Cover for the body side of a robot's left upper arm. It keeps hands and cables off the drive inside, and must let the forearm fold right up.

Datum: shoulder centre, arm hanging; −x front, +y toward the body, z up. The arm's link offers M3 threads at (38, 8, −200), facing +y, and at (20.8, 35.9, −81), facing 60° from x toward y.

The outer shell meets yours at y = −8. Its outline there runs from x = −48 to 51 at z = −72, −45 to 59 at −130, and −30 to 46 at −262.

The elbow's barrel, 92 mm across, turns about y at z = −280. Folded, the forearm lies 40° from the upper arm, in front, and is up to 90 mm thick. Untwisted, its upper end, 98 mm from the elbow's axis, reaches from y = −50 to 44 and has full corners: at y = −28 it is still 79 mm thick. The forearm also twists about its own length. The link's outer wall begins at y = −43, so the surface behind the forearm is yours up to there. The bent elbow also passes through x below −16, y −50 to −20, z −260 to −228.

Knocks only. 100 a year.

The folded forearm decides this shape. The front is scooped out by a cylinder of 46 mm radius laid along the folded forearm, which leaves the forearm's middle about 1 mm. That alone would miss the outer corner: at y = −28 the forearm's upper end reaches 48.5 mm from its axis, and would run about 2 mm into the scoop's upper rim near z = −180. At y = −32, where it would leave the rim, it reaches 49.5 mm. So a second cylinder, of 44 mm radius with its axis at y = −12, cuts the scoop deeper outward of y = −13.5, by 4.6 mm at y = −32. From that axis the forearm reaches 42.7 mm at both places, which leaves it 1.3 mm. A twisted forearm meets the upper arm from 135° of bend, so the controller must turn it straight before it folds past 130°. The scoop has its own 2.2 mm wall, so the arm's inside stays closed. Below z = −173 this shell reaches outward past the seam to y = −42.8 and carries nearly the whole scoop in one piece. The little above that is the outer shell's. Its designer is asked to cut it with the same second cylinder, and to move its wall in behind: up to 2 mm off its lower edge between y = −26 and −14, where the forearm would otherwise run about 0.5 mm into it.

Elsewhere it follows the outer shell's outline, with a 0.5 mm seam at y = −8. The lower end is cut to 94 mm across, 1 mm clear of the elbow's barrel. A notch in the front passes the bent elbow.

Two bosses reach down to the link's threads, one near each end. Each has 3 mm of plastic under the screw's head, and the head is sunk.

Scoop, notch and slanted boss would need slides in a mould, which 100 a year can't pay for. Sintered PA12 takes them as they are. It is painted afterwards.

The part in CadQuery (millimetres):

```python
"""Left inner arm shell."""

import math
import cadquery as cq

UPPER_ARM = 280
ARM_RANGE = ((-170, 170), (-15, 170), (-170, 170), (0, 140), (-170, 170), (-60, 60), (-80, 80))  # a twisted forearm meets the upper arm from 135
SEAM, GAP = 0.5, 2  # between shells: fixed, running
WALL = 2.2  # of the shells
SEAT = 3  # plastic under a shell screw's head
CLEAR = {3: 3.4}
Y = cq.Vector(0, 1, 0)

M17_OD = 80
M17_FACE = 7.5 + 8.5  # the output face
YOKE_DROP = 70
ELBOW_FACE = 43
ELBOW_R = 46
SCOOPS = (0, ELBOW_R), (-12, 44)  # y of the axis, and radius: for the folded forearm's middle, and for its outer corner
UPPER_ARM_ROWS = [(-72, -48, 51, -56, 48, 2.6), (-95, -47, 56, -59, 47, 2.7), (-130, -45, 59, -60, 45, 2.8), (-170, -37, 58, -60, 42, 2.9), (-215, -31, 55, -60, 38, 3.4), (-262, -30, 46, -59, 34, 4)]


def polar(radius, angle):
    return radius * math.cos(math.radians(angle)), radius * math.sin(math.radians(angle))


def rod(at, along, d, length):
    return cq.Workplane(cq.Plane(origin=at, normal=along)).circle(d / 2).extrude(length)


def block(x, y, z):
    """A box between pairs of coordinates."""
    return (
        cq.Workplane("XY")
        .box(abs(x[1] - x[0]), abs(y[1] - y[0]), abs(z[1] - z[0]), centered=False)
        .translate((min(x), min(y), min(z)))
    )


def section(z, x0, x1, y0, y1, n):
    """A closed outline at height z. n: 2 an ellipse, 3 full, 6 nearly square."""
    def point(angle):
        c, s = polar(1, angle)
        return cq.Vector(
            (x0 + x1 + (x1 - x0) * math.copysign(abs(c) ** (2 / n), c)) / 2,
            (y0 + y1 + (y1 - y0) * math.copysign(abs(s) ** (2 / n), s)) / 2,
            z,
        )

    fine = [point(k / 4) for k in range(1441)]
    run = [0]
    for a, b in zip(fine, fine[1:]):
        run.append(run[-1] + (b - a).Length)
    points, i = [], 0
    for k in range(28):
        s = run[-1] * (k + 0.5) / 28
        while run[i + 1] <= s:
            i += 1
        points.append(fine[i] + (fine[i + 1] - fine[i]) * ((s - run[i]) / (run[i + 1] - run[i])))
    edge = cq.Edge.makeSpline(points[3:] + points[:3], periodic=True, parameters=list(range(29)))
    return cq.Wire.assembleEdges([edge])


def even(rows):
    """Rows at even steps, on curves that pass through the given ones and never overshoot them."""
    steps = [math.hypot(b[0] - a[0], max(abs(v - u) for u, v in zip(a[1:5], b[1:5]))) for a, b in zip(rows, rows[1:])]
    rates = [[(v - u) / h for u, v in zip(a, b)] for a, b, h in zip(rows, rows[1:], steps)]
    slopes = [rates[0], *([2 * p * q / (p + q) if p * q > 0 else 0 for p, q in zip(a, b)] for a, b in zip(rates, rates[1:])), rates[-1]]
    out, count = [], min(max(round(sum(steps) / 14), 7), 32)
    for i in range(count):
        s, k = i * sum(steps) / (count - 1), 0
        while k < len(steps) - 1 and s > steps[k]:
            s, k = s - steps[k], k + 1
        t, h = s / steps[k], steps[k]
        out.append([
            (1 + 2 * t) * (1 - t) ** 2 * a + t * (1 - t) ** 2 * h * p + t * t * (3 - 2 * t) * b + t * t * (t - 1) * h * q
            for a, b, p, q in zip(rows[k], rows[k + 1], slopes[k], slopes[k + 1])
        ])
    return out


def skin(rows, wall=0.0):
    """A smooth solid along z through the rows. With a wall: the room inside it, which runs out of its open ends."""
    rows = even(sorted(rows))
    if wall:
        near = [(rows[max(k - 1, 0)], rows[min(k + 1, len(rows) - 1)]) for k in range(len(rows))]
        rows = [
            [r[0], *(r[i] + wall * min(math.hypot(1, (b[i] - a[i]) / (b[0] - a[0])), 3.5) * (1 if i % 2 else -1) for i in range(1, 5)), r[5]]
            for r, (a, b) in zip(rows, near)
        ]
        rows[0][0] -= 0.3
        rows[-1][0] += 0.3
    return cq.Workplane(obj=cq.Solid.makeLoft([section(*r) for r in rows]))


def shell(outer, room, keep, posts, openings=()):
    """The part of a hollow body that lies in keep, with a counterbored boss down to each post."""
    for at, way in posts:
        room = room.cut(rod(at, way, 9.4, 200))
    piece = outer.intersect(keep).cut(room)
    for opening in openings:
        piece = piece.cut(opening)
    for at, way in posts:
        piece = piece.cut(rod(at - way, way, CLEAR[3], SEAT + 2)).cut(rod(at + way * SEAT, way, 6.2, 200))
    return piece


WALL_Y = 8  # the inner edge of the upper arm's rear wall
INNER_ARM_POSTS = [(cq.Vector(38, WALL_Y, -200), Y)]
ARM_RING_POST = cq.Vector(*polar(M17_OD / 2 + 1.5, 60), -YOKE_DROP - M17_FACE + 5), cq.Vector(*polar(1, 60), 0)


def upper_arm_body(wall):
    """Scooped in front, where the forearm folds."""
    bend = math.radians(ARM_RANGE[3][1])
    way = cq.Vector(-math.sin(bend), 0, -math.cos(bend))
    middle, corner = [rod((0, y, -UPPER_ARM), way, 2 * (radius + wall), 220) for y, radius in SCOOPS]
    scoop = middle.union(corner).intersect(block((-200, 200), (-40.5 - wall, 200), (-400, 0)))
    return skin(UPPER_ARM_ROWS, wall).cut(scoop)


# The scoop belongs to the inner shell, since it lies behind the link.
scoop_room = block((-100, 37), (0.2 - ELBOW_FACE, 0), (-300, -173))
keep = block((-1000, 1000), (-8 + SEAM / 2, 1000), (-1000, 1000)).union(scoop_room)

elbow = rod((0, -100, -UPPER_ARM), Y, 2 * ELBOW_R + GAP, 200)
notch = block((-60, -16), (-50, -20), (-260, -228))  # notched, to pass the bent elbow

result = shell(upper_arm_body(0), upper_arm_body(WALL), keep, [*INNER_ARM_POSTS, ARM_RING_POST], [elbow, notch])
```
